At the foot of a clamp's spindle, a swivelling pad spreads the force on the work. It has to settle flat on sloping faces and must not drop off when the clamp is opened.

Spindle: it ends in a 7 mm ball on a 4.2 mm neck. The neck widens from 3.8 mm above the ball's centre, so stay below that. The pad should tilt at least 25 degrees every way.

Cap: a soft polyethylene cap snaps on from below and protects the work. Its recess is 22.2 mm across. A bead reaches 0.5 mm inward all round, 2.9 mm above the recess's floor, and must catch over the pad's edge.

The highest load is 3,560 N, straight down through the ball. Surroundings are oil, coolant mist and chips at up to 60 °C, for 200,000 strokes. One goes on each clamp, 50,000 a year.

The pad is a disc with a socket on top. The disc fills the cap's 22.2 mm recess, and its rim is 2.4 mm thick so that the bead closes just above it. Its flat underside is 21.2 mm across, so the cap sees 3,560/353, about 10 MPa.

The rim overhangs the socket's foot by 4.1 mm. Per millimetre of edge, 10 × 4.1²/2 = 84 N mm on 0.96 mm³ is about 90 MPa, so 2.4 mm is stiff enough.

The socket is 7.1 mm for the 7 mm ball, with nearly 3 mm of steel beneath it. Its lip is made straight and closed over the ball at assembly, down to a 6.6 mm mouth. That holds the ball and still leaves the neck room to tilt. The lip ends 2.2 mm above the ball's centre, below the point where the neck widens.

Closing the lip needs ductile steel, so I use C10C. It also suits cold heading, the cheap way to form a round part like this at 50,000 a year. Nickel plating protects it.

The model, in CadQuery:

```python
"""Pad."""

from math import sqrt
import cadquery as cq

BALL_D = 7
BALL_Z = 9
BALL_PLAY = 0.1
PAD_D, PAD_LOW, PAD_T, PAD_NECK, PAD_MOUTH, PAD_TOP = 22.2, 2.5, 2.4, 4.9, 6.6, 11.2


def outline(corners):
    points = [corner[:2] for corner in corners]
    sketch = cq.Sketch().polygon([*points, points[0]])
    for x, y, *radius in corners:
        if radius:
            sketch.reset().vertices(cq.selectors.NearestToPointSelector((x, y, 0))).fillet(radius[0])
    return sketch.reset()


def turned(corners):
    return cq.Workplane("XZ").placeSketch(outline(corners)).revolve(360, (0, 0, 0), (0, 1, 0))


def pad_disc():
    """About the ball's centre: the underside, the rim and the foot of the boss."""
    low = PAD_LOW - BALL_Z
    return [(0, low), (PAD_D / 2, low, 0.5), (PAD_D / 2, low + PAD_T, 0.2), (7, low + PAD_T, 1), (5.8, -1, 0.6), (PAD_NECK, -0.7)]


socket, top = (BALL_D + BALL_PLAY) / 2, PAD_TOP - BALL_Z
lip = sqrt(socket**2 - (PAD_MOUTH / 2) ** 2)

result = turned(
    [*pad_disc(), (PAD_NECK - 0.2, top, 0.8), (PAD_MOUTH / 2 + 0.5, top), (PAD_MOUTH / 2, lip), (0, lip)]
).cut(cq.Workplane("XY").sphere(socket))
```
